The gripper motor of a small robot hand slides into a body that is open on one side. This part closes that side and carries one end of the free finger's pivot. Datum: the motor's back face, midway between the finger pivots; x across (to the left, seen from outside with the fingertips up), u toward the fingertips, height outward.
- Motor: M2.5 threads at (20, ±11). Its idler ring, Ø20.5 and 2 mm high, turns at (-12, 0).
- Free finger's pin at (12, 0): Ø6 with a knurled press fit, and a Ø12 x 1 head on the inner side. It carries up to 110 N sideways when the motor stalls.
- Fingers: inner faces at height 2.7, free of the hand within 19 mm of each pivot. The free finger's bush has a Ø11 flange that starts at height 4.3, in a Ø12.2 recess.
- The body's flange ends at u = -15.5.
- 100 a year.

The fingers sweep 2.7 mm above the motor, so the lid is a 2.2 mm plate and clears them by 0.5 mm. It follows an oval of 18 mm radius round both pivots and is cut straight just above the body's flange. PA12 printing suits the volume and forms the pin's seat in the same piece.

The plate alone would give the pin too little length. A Ø11 boss rises 2 mm into the finger's recess, which makes the pin's seat 3 mm long beyond a 1.2 mm deep pocket for its head. The mean pressure is 110 / (6 x 3) = 6 MPa. The finger loads the pin about 3 mm beyond the middle of that seat, so its edges see several times as much; this is to be tested at stall. The bore is reamed after printing so that the press fit is reliable. The boss ends 0.1 mm from the bush's flange and so keeps the finger in place sideways.

Two countersunk holes let the screws lie flush under the moving finger. The idler turns in a Ø21.1 opening.

CAD program (build123d, mm):

```python
"""Hand lid. The brief's x is x here, its u is z - 43, and its height is y - 17."""

from collections import namedtuple
from build123d import *

FINGER_Z = 43
FINGER_X = 12
PLAY = 0.2
SEAM = 0.6
CLEAR = {2: 2.4, 2.5: 2.9, 3: 3.4}  # clearance holes, ISO 273 medium
SUNK_HEAD = 5.6
FAR = 60  # a cut that runs to this y leaves the lid
Servo = namedtuple("Servo", "w l d nose corner horn_d horn_h boss_d pcd screw side_x side_gap corner_x corner_gap socket_x idler_bore")
SMALL = Servo(28.5, 46.5, 34, 11.25, 3.5, 20.5, 2, 8, 16, 2, (-4, -28), 12, (8, -32), 22, -16, 12)  # Dynamixel XM430
SMALL_Y = SMALL.d / 2 + SMALL.horn_h
FLANGE_TOP = 27.5
HAND_R, HAND_Y = 18, 19.2
OVAL_Y = 24.6
PIN_D = 6
PIN_HEAD = 12
PIN_HEAD_T = 1
PIN_BOSS_D, PIN_BOSS_H = 11, 2
PIN_L = OVAL_Y - SMALL.d / 2 - PIN_HEAD_T - PLAY
CUT = Mode.SUBTRACT
FAR_SIDE = 1


def frame(origin, z, x):
    return Plane(origin, x_dir=x, z_dir=z).location


def side_plane(y):
    """A sketch on it reads (x, z); it extrudes toward -y."""
    return Plane.XZ.offset(-y)


SERVO_8 = frame((-FINGER_X, -SMALL_Y, FINGER_Z), (0, -1, 0), (-1, 0, 0))


def back(s):
    """The middle of the idler's seat on the back of the case, z outward."""
    return frame((0, 0, -s.horn_h - s.d), (0, 0, -1), (1, 0, 0))


def back_holes(s):
    """Mouths of the four corner holes in the back; the last two lie far from the axis."""
    return [back(s) * Pos(x, k * s.corner_gap / 2, 0) for x in s.corner_x for k in (-1, 1)]


def rods(spots, d, y0, y1):
    """Round bars along y, through the (x, z) spots."""
    with BuildPart() as bars:
        with BuildSketch(side_plane(y0)):
            with Locations(*spots):
                Circle(d / 2)
        extrude(amount=y0 - y1)
    return bars.part


LID_MOUNTS = [SERVO_8 * m for m in back_holes(SMALL)]
DRIVE_PIVOT, IDLE_PIVOT = (-FINGER_X, FINGER_Z), (FINGER_X, FINGER_Z)


def hand_oval(r, y0, y1):
    with BuildPart() as oval:
        with BuildSketch(side_plane(y0)):
            SlotCenterPoint((0, FINGER_Z), IDLE_PIVOT, 2 * r)
        extrude(amount=y0 - y1)
    return oval.part


def pin_seat(side):
    with BuildPart() as seat:
        add(rods([IDLE_PIVOT], PIN_HEAD + 2 * PLAY, side * (SMALL.d / 2 - 1), side * (OVAL_Y - PIN_L)))
        add(rods([IDLE_PIVOT], PIN_D, side * SMALL.d / 2, side * FAR))
    return seat.part


def pin_boss(side):
    return rods([IDLE_PIVOT], PIN_BOSS_D, side * HAND_Y, side * (HAND_Y + PIN_BOSS_H))


with BuildPart() as lid:
    add(hand_oval(HAND_R, SMALL.d / 2, HAND_Y))
    fillet(lid.edges().group_by(Axis.Y)[-1], 0.8)
    split(bisect_by=Plane.XY.offset(FLANGE_TOP + PLAY))
    with Locations(*(m * Pos(0, 0, HAND_Y - SMALL.d / 2) for m in LID_MOUNTS[2:])):
        CounterSinkHole(CLEAR[2.5] / 2, SUNK_HEAD / 2, counter_sink_angle=90)
    add(rods([DRIVE_PIVOT], SMALL.horn_d + SEAM, 0, FAR), mode=CUT)
    add(pin_boss(FAR_SIDE))
    add(pin_seat(FAR_SIDE), mode=CUT)

result = lid.part
```
